A cage protects the batteries and ballast under an ocean buoy from ship's sides and fishing gear, and six of these uprights form most of it. Measure down from the underside of its top ring, which spans 430 to 520 mm radius. Two hoops lie inside the uprights at 435 and 768 mm, with an outer radius of 442 mm. A foot hoop of 25.4 mm bar, 224 mm in middle radius, lies inside them at 1,175 mm. The battery canisters reach down to 784 mm, with lids out to 395 mm radius. Everything is welded and stays in warm sea water. The load is knocks, with no set figure. The year's need is 36.

The upright has to run straight down past the canisters and then close in on a much smaller foot hoop. One bend does both. The inner face stays at 442 mm radius, against the two upper hoops, as far as the bend, which centres on 793 mm, just below the canisters. From there the bar leans inward by 28° and meets the foot hoop.

Round stainless bar of 15.9 mm has no edges along its length for lines to chafe on, and no inside to flood or rust, as a tube would. It is cut to about 1.25 m and bent once, round a middle-line radius of 60 mm. The lower leg runs 15 mm past the point where it touches the foot hoop, which leaves room for a weld on both sides of the crossing. The top end is cut square and welded to the ring's underside. The lower end is cut square too, but it stands free below the foot hoop, where a line would chafe on a sharp rim, so its rim is rounded by 2 mm. That leaves 13 mm of full bar past the crossing, still more than the hoop's half width of 12.7 mm, so the weld keeps its room.

CAD program (CadQuery, mm):

```python
"""Guard bar. The middle of its top end is the origin: z = 0 is the ring's underside, and the buoy's axis lies 450 mm away toward -x, where the lower leg leans."""

import math
import cadquery as cq

GUARD_KNEE = 793
GUARD_SLOPE = 28
GUARD_BEND_R = 60
BAR_D = 15.875
FOOT_RING_RUN = 440
BAR_OVERRUN = 15
BAR_END_R = 2  # the lower end stands free, where lines could chafe on a sharp rim


def polar(r, angle):
    return r * math.cos(math.radians(angle)), r * math.sin(math.radians(angle))


def guard_legs(depth):
    """Lengths of a bar's middle line above and below its knee, for stock that is so deep."""
    more = depth / 2 * math.tan(math.radians(GUARD_SLOPE / 2))
    return GUARD_KNEE + more, FOOT_RING_RUN + BAR_OVERRUN + more


def guard_path(depth):
    upper, lower = guard_legs(depth)
    setback = GUARD_BEND_R * math.tan(math.radians(GUARD_SLOPE / 2))
    bend_end = polar(setback, 270 - GUARD_SLOPE)
    foot = polar(lower, 270 - GUARD_SLOPE)
    return (
        cq.Workplane("XZ")
        .moveTo(0, 0)
        .lineTo(0, setback - upper)
        .tangentArcPoint((bend_end[0], bend_end[1] - upper), relative=False)
        .lineTo(foot[0], foot[1] - upper)
    )


bar = cq.Workplane("XY").circle(BAR_D / 2).sweep(guard_path(BAR_D))
bar = bar.faces("<Z").edges().fillet(BAR_END_R)

result = bar
```
